A hand-sized wind-up robot needs a bottom to its torso that joins body, legs and clockwork. Measure from the middle between the legs, x sideways and y to the rear. The side walls' outer faces stand at x ±21.9; the back bows from y 16 at the corners to 22.2 in the middle; the front panel's outer face is at y −14.5, and its loose lower edge rests on this part and must be held. Tabs come through it: from the side walls 2.5 × 0.25 at x ±21.8, y −9 and 11; from the legs 6 × 0.25 at x ±12.1 and ±18.9, y ±3.9; from the motor plates 3 × 0.5 at x ±7.25, y −8 and 10. A rod 5 wide and 0.6 thick sways 1 mm fore and aft at x ±15.5. Winding puts up to 250 N mm on the motor about x. Indoor use, painted, 20,000 a year.

Everything meets here in one plane, so a flat blank of 0.25 mm DC01, tinned and painted, does the job, with all slots pierced in one die. Each slot is 0.3 mm longer than its tab. Slots for the 0.25 mm tabs are 0.6 wide and those for the motor plates 1.0. The side walls stand at the very edge, so their slots are open notches.

The motor's 250 N mm acts over tabs 18 mm apart: 250/18 = 14 N, shared by two plates. Folded tabs spread that on the sheet.

A lip 24 mm wide leaves the front edge flat. Once the front panel is in place it is folded up, to 1.4 mm above the underside, and traps the panel's lower edge. The rod slots are 14.5 × 1.4 mm, which leaves 0.4 mm on each side of the rod.

The model, in CadQuery:

```python
"""Torso floor."""

from math import cos, radians, sin, tan
import cadquery as cq

TIN = 0.25
CORNER = 0.2  # inside radius of flanges and tabs
LAP = 0.1  # play under a flange that laps another panel
TAB_W = 2.5
SLOT_W, SLOT_PLAY = 0.6, 0.3
LEG_X = 15.5
LEG_W = 7
HIP_TAB_Y, HIP_TAB_W = 3.9, 6
TORSO_W = 44.5
BELT_Y = -14.5
BACK_Y, BACK_SLANT, BACK_R, BACK_CORNER = 16, 29, 42, 1  # the bowed back
SIDE_X = TORSO_W / 2 - TIN - LAP  # outside of the shell's side walls
LIP_W, LIP_H = 24, 1.4
SHELL_TAB_Y = (-9, 11)
PLATE_T = 0.5
PLATE_X = 7
PLATE_TAB_Y, PLATE_TAB_W, PLATE_SLOT_W = (-8, 10), 3, 1
ROD_WAY = (1.4, 14.5)

SIDES = (-1, 1)


def slots(points, length=TAB_W + SLOT_PLAY, width=SLOT_W):
    """Cutters for slots through the floor, long in y, centred on these points."""
    return cq.Workplane("XY").pushPoints(points).rect(width, length).extrude(2 * TIN, both=True)


BACK_APEX = BACK_Y + (SIDE_X - TIN / 2) * tan(radians(BACK_SLANT))
LIP_Y = BELT_Y - LAP - TIN / 2


def torso_floor(front, half_width):
    """The blank floor: it reaches to the outside of the bowed back."""
    slant = radians(BACK_SLANT)
    apex = BACK_APEX + TIN / 2 / cos(slant)
    corner = apex - half_width * tan(slant)
    r = BACK_R + TIN
    centre = apex - r / cos(slant)
    bow_x, bow_y = r * sin(slant), centre + r * cos(slant)
    return (
        cq.Workplane("XY")
        .moveTo(-half_width, front)
        .lineTo(half_width, front)
        .lineTo(half_width, corner)
        .lineTo(bow_x, bow_y)
        .threePointArc((0, centre + r), (-bow_x, bow_y))
        .lineTo(-half_width, corner)
        .close()
        .extrude(TIN)
        .edges("|Z")
        .edges(">>Y[1]")
        .fillet(BACK_CORNER + TIN)
    )


root = LIP_Y + CORNER + TIN / 2
bend = root - 0.02  # where the lip starts to turn up

lip = (
    cq.Workplane("YZ")
    .moveTo(root, 0)
    .lineTo(bend, 0)
    .tangentArcPoint((-CORNER - TIN, CORNER + TIN))
    .vLineTo(LIP_H)
    .hLine(TIN)
    .vLineTo(CORNER + TIN)
    .tangentArcPoint((CORNER, -CORNER))
    .lineTo(root, TIN)
    .close()
    .extrude(LIP_W / 2, both=True)
)

shell_slots = [(side * (SIDE_X - TIN / 2), y) for side in SIDES for y in SHELL_TAB_Y]
hip_slots = [
    (side * LEG_X + edge * (LEG_W - TIN) / 2, end * HIP_TAB_Y)
    for side in SIDES
    for edge in SIDES
    for end in SIDES
]
rod_slots = [(side * LEG_X, 0) for side in SIDES]
plate_slots = [(side * (PLATE_X + PLATE_T / 2), y) for side in SIDES for y in PLATE_TAB_Y]

result = (
    torso_floor(root, SIDE_X)
    .union(lip)
    .cut(slots(shell_slots))
    .cut(slots(hip_slots, HIP_TAB_W + SLOT_PLAY))
    .cut(slots(rod_slots, ROD_WAY[1], ROD_WAY[0]))
    .cut(slots(plate_slots, PLATE_TAB_W + SLOT_PLAY, PLATE_SLOT_W))
)
```
